Where a grapple's cylinder pushes on its tine, a pin joins the two. Distances are from the middle of the joint.
- The cylinder's eye has a hardened bush, bore 35 mm and 37 mm long, greased through the eye.
- Two plates of the tine, bored 35 mm, lie from 19 to 44.5 mm on each side.
- Outside them hang two thin tabs of a guard, with 35.3 mm holes; their outer faces are at 50.2 mm.
- The push reaches 126 kN. There is no lengthwise load beyond the guard's own.
- The joint turns through about 50° at each stroke.
- It must be removable in a muddy yard without special tools.

200 are needed each year.

Bending decides the material. Each plate takes 63 kN at 22.5 mm from the middle of its half of the bush, which gives about 340 MPa in a 34.9 mm shank. That calls for 42CrMo4. The pin is turned, and its shank is hardened and ground to run in the bush.

As nothing pushes it lengthwise, it needs no thread. A plain round head, 48 mm across and 7 mm thick, holds one side, and a split pin in a 6.3 mm cross hole the other. Pliers are enough to remove it.

The hole begins 100.8 mm from the head. The stack over both tabs is 100.3 mm, so the guard hangs with half a millimetre of play. Behind the hole almost 6 mm of steel remain, and the end is chamfered by 2 mm to find its way through five bores.

The eye brings the grease, so there is no drilling along the pin to weaken it.

The model, in FreeCAD:

```python
"""Rod pin. z = 0 is the underside of its head, 50.2 mm from the middle of the joint, and z runs toward the split pin."""

import FreeCAD as App
import Part
from FreeCAD import Vector

PLATE_5 = 4.76
RUN_PLAY = 0.1  # off a pin that turns in a bush
PIN_D = 35
PIN_HEAD = (48, 7)
PIN_TAIL = 9
SPLIT_HOLE = 6.3
CENTRE_HOLE = 8  # in the end of each pin
TAB_IN = 45.4


def turned(outline):
    """Revolves an outline of (diameter, z) about z."""
    inside = [(0, outline[0][1]), (0, outline[-1][1])]
    points = [Vector(d / 2, 0, z) for d, z in outline + inside[::-1]]
    half = Part.Face(Part.makePolygon(points + points[:1]))
    return half.revolve(Vector(0, 0, 0), Vector(0, 0, 1), 360)


def centre_hole(z):
    return Part.makeCone(0, CENTRE_HOLE / 2, CENTRE_HOLE / 2, Vector(0, 0, z - CENTRE_HOLE / 2))


def pin_head(d, h):
    return [(d - 3, -h), (d, 1.5 - h), (d, 0)]


def split_pinned(grip):
    shank, end = PIN_D - RUN_PLAY, grip + SPLIT_HOLE / 2 + PIN_TAIL
    return pin_head(*PIN_HEAD) + [(shank, 0), (shank, end - 2), (shank - 4, end)]


ROD_PIN_GRIP = 2 * (TAB_IN + PLATE_5) + 0.5
grip = ROD_PIN_GRIP

pin = turned(split_pinned(grip))
pin = pin.cut(centre_hole(split_pinned(grip)[-1][1]))
pin = pin.cut(Part.makeCylinder(SPLIT_HOLE / 2, PIN_D, Vector(PIN_D / 2, 0, grip + SPLIT_HOLE / 2), Vector(-1, 0, 0)))

result = pin
Part.show(result)
```
